We need the moving half of a drone arm's folding joint: 600 a year. It swings 90° down and must stop itself there.

Datum: the joint's face on the arm's axis, x outward, z up.
- Hinge pin: 8 mm, across the arm at x = −12, z = −13, in a bush of 10 mm outside diameter, 18 long.
- The fixed fork has a slot 18.1 mm wide, whose floor is at x = −20.5, and a flat face out to 23.6 mm radius.
- A lock sleeve pulls the joint shut with a shoulder at x = 6, between radii 21.1 and 23.6. To open, it slides out until its end reaches x = 40.
- Arm tube: bore 35.7 mm, starting at x = 39.8. An M3 key screw enters from the side at x = 52.5.
- A plug must pass through a 20 mm way centred at z = 5.5.

Loads: 150 N m locked; 290 N m when a dropped arm hits its stop.

The dropped arm sets the material. At its root the tongue is 18 mm wide and 17 mm high, 867 mm³, so 290 N m gives 334 MPa. That is beyond 6061-T6 at 276 MPa and well within 7075-T6.

Most of the part is round, so it is turned, and then the tongue and its bores are milled. The rounded tongue holds the bush. Its flat underside meets the slot's floor at 90° and is the stop.

A flange, 6 mm thick and 23.6 mm in radius, gives the flat face and the sleeve's seat. Behind it a plain barrel of 42 mm diameter runs to x = 39, which gives the sleeve its way back.

The spigot is 36 mm long and 35.5 mm across, leaving 0.1 mm of glue all round in the tube. Its bore is 32 mm. The 20 mm way for the plug runs just over the tongue, so it takes nothing from the loaded section.

CAD program (build123d, mm):

```python
"""Hinge tongue. The joint's face, the brief's x = 0, lies at x = 72 here."""

from build123d import *

X = Vector(1, 0, 0)
Y = Vector(0, 1, 0)
GLUE = 0.1
TUBE_D = 38.1
TUBE_WALL = 1.2
SPIGOT_R, SPIGOT_BORE, SPIGOT_LENGTH = TUBE_D / 2 - TUBE_WALL - GLUE, 16, 36
FORK_FACE = 72
FLANGE_BACK = 78
LOCK_TO = 89
TONGUE_SHOULDER = 111
BARREL_R = 21
FLANGE_R = 23.6
LOCK_THREAD = 50
LOCK_TRAVEL = 23
FORK_R = LOCK_THREAD / 2
PIVOT_X = 60
PIVOT_Z = -13
BUSH_D = 10
TONGUE_WIDTH = 18
TONGUE_R = 8.5
LEAD_WAY = (20, 5.5)
LEAD_WAY_END = 84
TONGUE_FROM = PIVOT_X - TONGUE_R + 0.5
TONGUE_TO = TONGUE_SHOULDER + SPIGOT_LENGTH
TONGUE_OUTSIDE = [(FLANGE_R, FORK_FACE), (FLANGE_R, FLANGE_BACK), (BARREL_R, FLANGE_BACK), (BARREL_R, TONGUE_SHOULDER - 0.5), (BARREL_R - 0.5, TONGUE_SHOULDER),
                  (SPIGOT_R, TONGUE_SHOULDER), (SPIGOT_R, TONGUE_TO - 1), (SPIGOT_R - 0.6, TONGUE_TO)]
TONGUE_INSIDE = [(4, TONGUE_FROM), (4, 77), (12.5, 82.1), (SPIGOT_BORE, LEAD_WAY_END), (SPIGOT_BORE, TONGUE_TO - 0.5), (SPIGOT_BORE + 0.5, TONGUE_TO)]
COLLAR_WIDTH = 25
COLLAR_X = (0.5, LOCK_TO + LOCK_TRAVEL)
HINGE_KEY = 3
FORK_KEY, TONGUE_KEY = (x + COLLAR_WIDTH / 2 for x in COLLAR_X)


def half_section(points, axis="Z"):
    """The face that a revolve turns, from (radius, place along the axis) corners."""
    return Face(Wire.make_polygon([(r, 0, h) if axis == "Z" else (h, 0, r) for r, h in points]))


def rod(start, way, d, length, mode=Mode.ADD):
    add(Solid.make_cylinder(d / 2, length, Plane(start, z_dir=way)), mode=mode)


def bore(start, way, d, depth):
    rod(start, way, d, depth, Mode.SUBTRACT)


with BuildPart() as tongue:
    revolve(half_section([(0, FORK_FACE), *TONGUE_OUTSIDE, (0, TONGUE_TO)], "X"), Axis.X)
    with BuildSketch(Plane.XZ):  # its underside meets the floor of the fork at 90 degrees
        with Locations((TONGUE_FROM + TONGUE_R, PIVOT_Z)):
            Circle(TONGUE_R)
            Rectangle(FORK_FACE - TONGUE_FROM - TONGUE_R, 2 * TONGUE_R, align=(Align.MIN, Align.CENTER))
    extrude(amount=TONGUE_WIDTH / 2, both=True)
    revolve(half_section([(0, TONGUE_FROM), *TONGUE_INSIDE, (0, TONGUE_TO)], "X"), Axis.X, mode=Mode.SUBTRACT)
    bore((TONGUE_FROM, 0, LEAD_WAY[1]), X, LEAD_WAY[0], LEAD_WAY_END - TONGUE_FROM)
    bore((PIVOT_X, -TONGUE_WIDTH, PIVOT_Z), Y, BUSH_D, 2 * TONGUE_WIDTH)
    bore((TONGUE_KEY, 0, 0), -Y, HINGE_KEY, FORK_R)

result = tongue.part
```
